Every evening someone in wet gloves unscrews this cover under a spray tank to clean the filter. It closes the outlet and carries the hose elbow.

Datum is the outlet's end face. The outlet has an M36 x 2 external thread over the first 10 mm above it, then a relief, and a 46 mm flange whose underside is 14 mm up. A flat gasket, 28 mm bore, 35.5 mm outside and 2 mm thick, goes between and should be squeezed to 1.6. The filter's rim, 27 mm across and 1.6 high, sits inside the gasket and must be held up.

The elbow screws in from below on the same axis, with a G3/8 thread 8 mm long. Flow is up to 5 l/min of pesticide mix at almost no pressure. 200 a year.

Hand grip and two sound threads are what matter here. I turn the cover from acetal bar, which is stiff, cuts clean threads and doesn't rust. At 200 a year that avoids a mould with an unscrewing core.

It is 48 mm across and 25.6 high. The upper bore is threaded M36 x 2 and is 13.6 deep: 1.6 for the squeezed gasket and 12 over the outlet. The rim then stops 2 mm below the flange, so it can't bottom before the gasket seals.

Directly above the floor, the bore has a runout groove 36.5 mm across and 4 mm high. The thread is only 33.8 mm across its crests, so without the groove the 35.5 mm gasket couldn't lie flat, and no tool cuts a full thread right down to the floor. The gasket is pushed in past the thread and lies in the groove. That leaves 7.6 mm of thread engaged, almost four turns, and 3.25 mm of wall between groove and flutes.

The floor is 12 mm thick and takes the 8 mm elbow thread with room to spare. Its flat top carries both the gasket and the filter's rim.

For wet gloves, eight round flutes 2.5 mm deep run 17 mm up from the bottom. They overlap the bore by 5 mm, and above the groove they still leave 3.5 mm of wall. The outer edges have 1 mm chamfers.

CAD program (CadQuery, mm):

```python
"""Outlet cover. z = 0 is its underside, 13.6 below the outlet's end face; the outlet enters from above."""

import cadquery as cq

G38 = 16.66
OUTLET_D = 36
GASKET_SET = 1.6
COVER_D = 48
COVER_THREAD = 12
COVER_FLOOR = 12
GROOVE_D, GROOVE_H = 36.5, 4
FLUTES, FLUTE_D, FLUTE_DEPTH, FLUTE_L = 8, 9.5, 2.5, 17

COVER_H = COVER_FLOOR + GASKET_SET + COVER_THREAD

groove = cq.Workplane("XY", origin=(0, 0, COVER_FLOOR)).circle(GROOVE_D / 2).extrude(GROOVE_H)
flutes = (
    cq.Workplane("XY")
    .polarArray((COVER_D + FLUTE_D) / 2 - FLUTE_DEPTH, 0, 360, FLUTES)
    .circle(FLUTE_D / 2)
    .extrude(FLUTE_L)
)

cover = (
    cq.Workplane("XY")
    .circle(COVER_D / 2)
    .extrude(COVER_H)
    .edges("%CIRCLE")
    .chamfer(1)
    .faces(">Z")
    .workplane()
    .hole(OUTLET_D, COVER_H - COVER_FLOOR)
    .cut(groove)  # the thread runs out here, and the gasket lies flat
    .faces("<Z")
    .workplane()
    .hole(G38)  # G3/8 port for the elbow
    .cut(flutes)  # grip for a wet glove
)

result = cover
```
